This is the rear plate of a pump impeller that turns at 2,800 rpm in clean water up to 80 °C. Quantity: 20,000 a year.

The hub enters from behind: a 22.94 mm nose passes through the plate, and a 40 mm flange lies against its rear face. In front stand six stainless vanes, and ahead of them a shroud 164 mm across with a 41 mm neck. The impeller runs inside a fixed ring of 167 mm bore.

Each vane has two tabs, 4 × 1 mm and 1 mm tall, at radii of 40.8 and 70.5 mm. Seen from the motor, the outer tab is 46.3° anticlockwise of the inner one. The tabs lie at 37° and 27° to the tangent, running outward anticlockwise. The vanes repeat every 60°.

Pressure pushes the impeller toward the inlet with about 450 N, acting over the area of the neck. The finished impeller has to run true.

A plate 1 mm thick is enough here, because the hub takes most of the load. The 450 N acts within the 41 mm neck, and the hub's 40 mm flange covers 95% of that area. Spinning adds little: at 24 m/s the stress is of the order of 7,900 × 24² = 4.6 MPa.

The plate is 164 mm across, so it closes the vanes' passages right out to the shroud's rim and keeps 1.5 mm from the fixed ring.

Its 23 mm bore fits the hub's nose with 0.06 mm of play. That centres the plate before it is welded round the bore and round the flange. Twelve slots, 1.25 mm wide and 4.85 mm long, place the vanes, whose tabs end level with the rear face for welding.

304 sheet resists the hot water and welds to the other pieces. The plate is flat, so it is stamped with its bore and slots. The welded impeller is then balanced.

The part in CadQuery (millimetres):

```python
"""Impeller disc."""

import cadquery as cq

IMPELLER_R = 82
IMPELLER_T = 1
VANES = 6
VANE_R = 54
VANE_CENTRE = 33
VANE_FROM = 20
VANE_SWEEP = 113
TAB_L, TAB_SHARES = 4, (0.25, 0.75)  # tabs on both edges place each vane between its plates for welding
HUB_NOSE = 23


def turn(angle):
    """A turn about the z axis."""
    return cq.Location((0, 0, 0), (0, 0, 1), angle)


VANE_PLACES = [turn(i * 360 / VANES) for i in range(VANES)]


def on_vane(share):
    """A place on the hollow side of an impeller vane, that share of the way along its arc."""
    return cq.Location((-VANE_CENTRE, 0, 0)) * turn(VANE_FROM + share * VANE_SWEEP) * cq.Location((VANE_R, 0, 0))


def tab_slots(places, on_arc, t):
    """The slots that take the tabs of a set of vanes, t thick."""
    middle = cq.Location((t / 2, 0, 0))
    return (
        cq.Sketch()
        .push([p * on_arc(share) * middle for p in places for share in TAB_SHARES])
        .slot(TAB_L - 0.4, 1.25 * t, angle=90)
    )


slots = cq.Workplane("XY").placeSketch(tab_slots(VANE_PLACES, on_vane, IMPELLER_T)).extrude(IMPELLER_T)

result = (
    cq.Workplane("XY")
    .circle(IMPELLER_R)
    .circle(HUB_NOSE / 2)
    .extrude(IMPELLER_T)
    .cut(slots)
)
```
